A changeover switch's mechanism lies between two half cases that meet in the main shaft's plane. Design the left half. Places are (depth from the rear face, height from the shaft), in mm.
- Section 168 x 98; 18.5 from the joint to the motor bay.
- Flanged shaft bushes: 14 outside at the rear, 16 at the front.
- Plungers, 20.2 square, slide up and down at depth 84. Their springs push outward with 313 N each, through seats with 9.5 spigots.
- M4 tie rods: (9, -41), (69, 41), (99, -41), (159, 41).
- Right half: 5.6 spigots with 2.9 screws at (105, 38), (63, -38).
- Microswitches, 6.4 thick, centred on the joint, with their button faces at (28.2, ±16.5), (156, 23.5), (142.5, -26).
- A gear enters 6.5 deep and 40 high, at depths 7 to 15.
- The motor bay's microswitch for 0 enters 4 deep with its button, at depths 25 to 31.4 and heights -7 to 13.
- Two levers, 2 thick, lie in the joint and leave through the front. A padlock hasp slides 12 forward from depth 143.5, its neck at heights -41 to -46.3 and its tongue at -35. A feeler turns about (112, 19).
- A 3 mm timing pin enters from below at depth 17.3, for assembly.
- Front cover: a 2.9 screw at height 44.5, 14 from the joint.
- The switches' leads pass to the motor bay at (50, ±21.5) and (148, ±21.5), through 7 mm holes.
- Auxiliary contacts and shrouds hook into the upper and lower faces, 1.2 deep.
- The handle's lug, 8 thick and reaching 15.6 from the axis, stops here when level: 100 N x 90 mm = 9 N m.
- 1,000 a year.

So many seats, guides and bosses in one part ask for a moulding. PA6-GF30 V0 is stiff, insulates and resists flame. The joint runs through the shaft's axis, so each bush seat is a half round and the loaded shaft is simply laid in.

Walls are 2.5 mm, ribs 2 mm. The plungers' guides are 20.6 mm wide, 0.2 mm clear on each side. Their ribs run on into the upper and lower walls, right beside the spring seats, and stiffen them where the 313 N arrives.

The switches stand on bosses that end 3.2 mm from the joint, half a switch's thickness, so their buttons lie in the middle plane.

A window 44 mm high and 7.5 mm deep lets the gear in with 1 mm to spare.

The handle's lug lands on a block 3 mm high. 9 N m at 14.3 mm is 630 N, and on 2.6 x 8 mm of contact that is 30 MPa.

Recesses take the right half's spigots. The screws' heads sit in wells, 3 mm from the joint, so short screws reach across.

The model, in build123d:

```python
"""Left case. Carries four microswitches.

x is the depth less 84, y the height, and z runs from the joint toward the motor bay. Among the sizes, w is the depth plus 20, and b the height, but for the hasp and the timing pin's rib the distance below the shaft.
"""

import math
from build123d import *

DRAFT = 0.5
WALL, RIB, INSIDE_R = 2.5, 2, 0.7  # of all mouldings; a boss or cored hole is given by the radii at its two ends
SHEET = 1.5
STUD_H = 13
PLATE_T = 2.5
PLATE_W = SHEET + STUD_H + PLATE_T
BASE_T = 3
BACK_W = PLATE_W + BASE_T
SWITCH_H = 98
CELL_D = 78
CAP_H = 12
DECK = CELL_D + CAP_H
ROTOR_WS = [BACK_W + DECK + CELL_D / 2, BACK_W + CELL_D / 2]  # mains in front, generator behind
CASE_D = DECK + CELL_D
CASE_W = BACK_W + CASE_D / 2
MECH = 37
ROD_X = 30
ROD_B = 41
ROD_HOLE = 4.3
ROD_CORE = (2.6, 2.44)
RIB_TO = SWITCH_H / 2 - 1
RODS = [(s * ROD_B, w + s * ROD_X) for w in ROTOR_WS for s in (1, -1)]
PILOT = 2.3
CLEAR = 3.2
SHAFT_D = 10
END_PLAY = 0.1
GEAR_W = 26.7
GEAR_T = 8
DRIVER_W = GEAR_W + GEAR_T + END_PLAY
DRIVER_T = 4
DOG_TOP = DRIVER_W + DRIVER_T - GEAR_W
GUIDE = 20.6
SEAT_SPIGOT = (9.5, 2)
STOP_W = 170
STOP_LUG = 6
THRUST_W = 181.5
ARM_W = 84.5
ARM_T = 6
BUFFER = (8, 2)
BUFFER_B = 12
BUFFER_BOSS = 9
HASP_T = 2
HASP_W = 163.5
HASP_CHEEK = 3
HASP_SPRING_B = 35
SOCKET_D = 12
MECH_SCREWS = [(-14, 44.5), (12, -44.5)]
MECH_PILOT_L = 6.6
MECH_BLOCK = 6
MECH_SCREW_WELL = (2.9, 3.1)
CASE_SCREWS, CASE_SPIGOT, CASE_SCREW_SEAT = [(21, 38), (-21, -38)], (5.6, 1.2), 3  # beside the throw springs: w from the middle, and b
CASE_BOSS = (3.5, 3.65)
CASE_WELL_BOSS = (4.6, 4.75)
GUIDE_FROM, GUIDE_RAIL_X, BUSH_SEAT_WIDE, BUSH_WALL, STOP_BLOCK = 9, 5.5, 22, 2, (4, 3)
HASP_STOP_B, HASP_GUIDE_B, HASP_NECK, HASP_ARM_B, HASP_FINGER = 40, 29, (41, 46.3), 13, (-3.5, 6, 10)  # the finger's back, front and tip
HASP_SWITCH_B = 26
FEELER_B = 19
FEELER_W = 132
FEELER_WIDE = 5
FEELER_SWITCH_W = 176
CASE_SLOT_DEEP, CASE_SLOTS = 1.2, [(-74, -59, 0, 2), (-41, -32, 0, 1)]  # along the case from its middle, and across from its seam
CASE_POCKETS = {1: [(20, 30, 2, 4), (12, 20, 17, MECH / 2)], -1: [(20, 30, 2, 4), (70, 79, 2, 7), (-74, -66, 16, MECH / 2)]}  # in the top of the left and of the right case
GEAR_PLATE_W = 42
GEAR_PLATE_T = 3
DECK_W = GEAR_PLATE_W + GEAR_PLATE_T
TIMING_HOLE = 3
TIMING_RIB_B = 25
CAM_RISE = 1
MICRO = (20, 10, 6.4)
MICRO_PIN = 2
MICRO_X = 2.75
MICRO_ENDS, MICRO_HOLES = [MICRO_X + s * MICRO[0] / 2 for s in (-1, 1)], [(MICRO_X + s * 4.75, 7) for s in (-1, 1)]
FINGER_R = 15.5
FINGER_W = DECK_W + MICRO[2] / 2
MICRO_R = FINGER_R - CAM_RISE + MICRO_PIN
MICRO_BOSS, MICRO_PILOT, IDLER_WINDOW = (2.2, 2.35), (0.9, 0.83, 7.4), (44, 7.5)
LEAD_HOLE, LEAD_HOLE_B, LEAD_HOLE_W, INTERLOCK_HOLE_W = 7, MICRO_R + MICRO[1] / 2, 70, 168
HALF_TURN = Rot(0, 0, 180)
UP = (Align.CENTER, Align.CENTER, Align.MIN)


def level(z):
    return Plane.XY.offset(z)


def corners(wide, high):
    return [(su * wide / 2, sv * high / 2) for su in (1, -1) for sv in (1, -1)]


def inside_corners(part):
    """A moulding's sharp inside edges."""
    normals = {}
    for face in part.faces():
        for edge in face.edges():
            normals.setdefault(edge, []).append(face.normal_at(edge @ 0.5))
    return ShapeList(edge for edge, n in normals.items() if n[0].dot(n[-1]) < 0.97 and n[0].cross(n[-1]).dot(edge % 0.5) < 0)


def span(x0, x1, y0, y1, r=0):
    """A rectangle by its edges."""
    with BuildSketch() as s:
        with Locations(((x0 + x1) / 2, (y0 + y1) / 2)):
            Rectangle(abs(x1 - x0), abs(y1 - y0))
        if r:
            fillet(s.vertices(), r)
    return s.sketch


def outline(points):
    """A polygon that faces +z, whichever way its corners run."""
    area = sum(p[0] * q[1] - q[0] * p[1] for p, q in zip(points, points[1:] + points[:1]))
    with BuildSketch() as s:
        Polygon(*(points if area > 0 else points[::-1]), align=None)
    return s.sketch


def dots(places, d):
    with BuildSketch() as s:
        with Locations(*places):
            Circle(d / 2)
    return s.sketch


def folded(points, t, r=None):
    """The section of a sheet that lies to the left of a line of corners, bent at each with the inside radius r."""
    line = [Vector(p) for p in points]
    ways = [(q - p).normalized() for p, q in zip(line, line[1:])]
    lefts = [Vector(-d.Y, d.X) for d in ways]
    other = [p + (a + b) * (t / (1 + a.dot(b))) for p, a, b in zip(line, lefts[:1] + lefts, lefts + lefts[-1:])]
    with BuildSketch() as s:
        add(outline([(p.X, p.Y) for p in line + other[::-1]]))
        for k in range(1, len(line) - 1):
            inner, outer = (other[k], line[k]) if ways[k - 1].cross(ways[k]).Z > 0 else (line[k], other[k])
            fillet(s.vertices().sort_by_distance(inner)[0], r or t)
            fillet(s.vertices().sort_by_distance(outer)[0], (r or t) + t)
    return s.sketch


def arch(wide, long):
    """A strip along y, its round end about the origin."""
    with BuildSketch() as s:
        Circle(wide / 2)
        add(span(-wide / 2, wide / 2, 0, long))
    return s.sketch


def tub_outside(long, deep):
    with BuildPart() as p:
        with BuildSketch():
            Rectangle(long, SWITCH_H)
        extrude(amount=deep, taper=DRAFT)
    return p.part


def tub(long, deep):
    """A moulded half case, open at z = 0."""
    with BuildPart() as p:
        add(tub_outside(long, deep))
        with BuildSketch():
            RectangleRounded(long - 2 * WALL, SWITCH_H - 2 * WALL, 1)
        extrude(amount=deep - WALL, taper=DRAFT, mode=Mode.SUBTRACT)
    return p.part


def ribs(floor, top, *plans):
    """They rise with draft from a moulding's floor to the z of their top."""
    return [extrude(level(floor) * plan, top - floor, taper=DRAFT, mode=Mode.PRIVATE) for plan in plans]


def quarters(x0, x1, y0, y1):
    """A rectangle and its three mirror images."""
    return [span(sx * x0, sx * x1, sy * y0, sy * y1) for sx, sy in corners(2, 2)]


def cover_pilot(side, beyond=0):
    """The hole in a case for the cover's screw."""
    a, b = MECH_SCREWS[side < 0]
    with BuildPart() as p:
        extrude(Plane.YZ.offset(CASE_D / 2 + beyond) * dots([(side * b, abs(a))], PILOT), -MECH_PILOT_L - beyond)
    return p.part


def top_pockets(side, beyond=0):
    """The seats in a case's top for the hooks of auxiliary contacts and shrouds."""
    with BuildPart() as p:
        with BuildSketch(Plane.XZ.offset(-side * (SWITCH_H / 2 + beyond))):
            add([span(*pocket) for pocket in CASE_POCKETS[side]])
        extrude(amount=side * (CASE_SLOT_DEEP + beyond))
    return p.part


def rod_rib(x, y):
    """An angle round a tie rod, from the long wall to the end wall or to the plunger's guide."""
    away = ROD_CORE[0] + RIB
    to = CASE_D / 2 - 1 if abs(x) > DECK / 2 else (GUIDE + RIB) / 2
    sx, sy = math.copysign(1, x * (to - abs(x))), math.copysign(1, y)
    line = [(x - sx * away, sy * RIB_TO), (x - sx * away, y - sy * away), (math.copysign(to, x), y - sy * away)]
    return folded(line if sx == sy else line[::-1], RIB, 1)


# As seen from the open side, x toward the back: I, II, handle, hasp
CASE_SWITCHES = [*[Pos(CASE_W - FINGER_W, 0) * turn * Pos(0, MICRO_R) for turn in (Rot(), HALF_TURN)], Pos(CASE_W - FEELER_SWITCH_W, FEELER_B + FEELER_WIDE / 2 + MICRO_PIN),
                 Pos(CASE_W - HASP_W + MICRO_PIN - CAM_RISE, -HASP_SWITCH_B) * Rot(0, 0, -90)]
BUFFERS = [(ARM_W + ARM_T / 2 - CASE_W - 0.5, s * BUFFER_B) for s in (-1, 1)]  # in the right case: I, II


def mechanism_case(side):
    """One half, split on the main shaft: x toward the front from its middle, y = side * b."""
    floor, end, low = MECH / 2 - WALL, CASE_D / 2 - 1, -side
    stop, hasp, timing, beside_hasp = STOP_W - CASE_W, HASP_W - CASE_W, GEAR_W + DOG_TOP - TIMING_HOLE / 2 - CASE_W, HASP_T / 2 + 0.15
    screw_a, screw_b = MECH_SCREWS[side < 0]
    seats = [(-end, GEAR_W - CASE_W - BUSH_WALL - END_PLAY, SHAFT_D), (THRUST_W - CASE_W + BUSH_WALL + END_PLAY, end, SOCKET_D)]  # of the bushes
    with BuildPart() as p:
        add(tub(CASE_D, MECH / 2))
        add(ribs(floor, 0, *quarters(GUIDE / 2 - 0.1, GUIDE / 2 + RIB, GUIDE_FROM, RIB_TO)))  # the plungers' guides
        add(ribs(floor, GUIDE / 2, *quarters(GUIDE_RAIL_X, GUIDE_RAIL_X + RIB, GUIDE_FROM, RIB_TO)))
        add(ribs(floor, 0, *[span(x0, x1, -BUSH_SEAT_WIDE / 2, BUSH_SEAT_WIDE / 2) for x0, x1, _ in seats], *[rod_rib(w - CASE_W, side * b) for b, w in RODS]))
        add(ribs(floor, floor - STOP_BLOCK[1], span(stop - 1, end, low * STOP_LUG / 2, low * (STOP_LUG / 2 + STOP_BLOCK[0]))))  # the socket's lug stops the handle here
        add(ribs(floor, 0, span(hasp - RIB, hasp + 0.1, low * HASP_STOP_B, low * RIB_TO)))
        add(ribs(floor, beside_hasp, span(hasp - 1, end, low * HASP_GUIDE_B, low * (HASP_GUIDE_B + RIB))))
        add(ribs(floor, beside_hasp, span(hasp + HASP_FINGER[1], end, low * HASP_ARM_B, low * (HASP_ARM_B + HASP_CHEEK))))  # backs the hasp's finger against a forced handle
        add(ribs(floor, abs(screw_a) - MECH_BLOCK / 2, span(CASE_D / 2 - MECH_PILOT_L + 0.1, end, side * screw_b - MECH_BLOCK / 2, RIB_TO)))  # for the cover's screw
        add(ribs(floor, 0, span(timing - TIMING_HOLE, timing + TIMING_HOLE, low * TIMING_RIB_B, low * (TIMING_RIB_B + RIB))))  # guides the timing pin
        if side < 0:
            add(ribs(floor, STOP_LUG / 2 + BUFFER[1], *[Pos(x, y) * Rot(0, 0, -90) * arch(BUFFER_BOSS, -x - (GUIDE + RIB) / 2) for x, y in BUFFERS]))
        with Locations((FEELER_W - CASE_W, side * FEELER_B, beside_hasp)):
            Cone(*MICRO_BOSS, floor - beside_hasp, align=UP)
        with Locations(*[(x, side * b) for x, b in CASE_SCREWS]):
            Cone(*(CASE_WELL_BOSS if side > 0 else CASE_BOSS), floor, align=UP)
        fillet(inside_corners(p.part), INSIDE_R)
        for x0, x1, d in seats:
            extrude(Plane.YZ.offset(x0 - 2) * dots([(0, 0)], d + 2 * BUSH_WALL), x1 - x0 + 4, mode=Mode.SUBTRACT)
        for upper, lower in (HASP_NECK, (HASP_SPRING_B - beside_hasp, HASP_SPRING_B + beside_hasp)):
            extrude(span(end - 3, end + 2, low * (upper - 0.2), low * (lower + 0.15)), beside_hasp, mode=Mode.SUBTRACT)
        extrude(span(end - 3, end + 2, side * (FEELER_B - FEELER_WIDE / 2), side * (FEELER_B + FEELER_WIDE / 2 + RIB)), beside_hasp, mode=Mode.SUBTRACT)
        extrude(dots([(w - CASE_W, side * b) for b, w in RODS], ROD_HOLE), MECH / 2, mode=Mode.SUBTRACT)
        add(cover_pilot(side), mode=Mode.SUBTRACT)
        extrude(Plane.XZ * dots([(0, 0)], SEAT_SPIGOT[0] + 0.3), SWITCH_H, both=True, mode=Mode.SUBTRACT)
        extrude(Plane.XZ * dots([(timing, 0)], TIMING_HOLE), side * SWITCH_H, mode=Mode.SUBTRACT)
        for s in (1, -1):  # for auxiliary contacts and shrouds
            with BuildSketch(Plane.XZ.offset(-s * SWITCH_H / 2)):
                add([span(*slot) for slot in CASE_SLOTS])
            extrude(amount=s * CASE_SLOT_DEEP, mode=Mode.SUBTRACT)
        add(top_pockets(side), mode=Mode.SUBTRACT)
    return p.part


def idler_window():
    """The idler and the switch for 0 reach into the left case here."""
    back, gear, switch, (wide, deep) = -CASE_D / 2 - WALL, GEAR_W + GEAR_T + 2 - CASE_W, DECK_W + MICRO[2] + 2 - CASE_W, IDLER_WINDOW
    with BuildPart() as p:
        with BuildSketch(level(MECH / 2)) as s:
            add(span(back, gear, -wide / 2, wide / 2))
            add(span(back, switch, MICRO_ENDS[0] - 1.5, MICRO_ENDS[1] + 1.5))
            fillet(s.vertices(), 1)
        extrude(amount=-deep, taper=3)
    return p.part


holes = [(place * Pos(hole)).position for place in CASE_SWITCHES for hole in MICRO_HOLES]
with BuildPart() as p:
    add(mechanism_case(1))
    with Locations(*[(-at.X, at.Y, MICRO[2] / 2) for at in holes]):
        Cone(*MICRO_BOSS, (MECH - MICRO[2]) / 2 - WALL, align=UP)
        fillet(p.edges(Select.LAST).filter_by(GeomType.CIRCLE).group_by(Axis.Z)[-1], INSIDE_R)
        Cone(*MICRO_PILOT, align=UP, mode=Mode.SUBTRACT)
    with Locations(*[(w - CASE_W, s * LEAD_HOLE_B) for w in (LEAD_HOLE_W, INTERLOCK_HOLE_W) for s in (1, -1)]):
        Hole(LEAD_HOLE / 2)
    with Locations(*CASE_SCREWS):
        Hole(CLEAR / 2)
        Cylinder(CASE_SPIGOT[0] / 2 + 0.05, CASE_SPIGOT[1] + 0.1, align=UP, mode=Mode.SUBTRACT)
        with Locations((0, 0, CASE_SCREW_SEAT)):
            Cone(*MECH_SCREW_WELL, MECH / 2, align=UP, mode=Mode.SUBTRACT)
    add(idler_window(), mode=Mode.SUBTRACT)

result = p.part
```
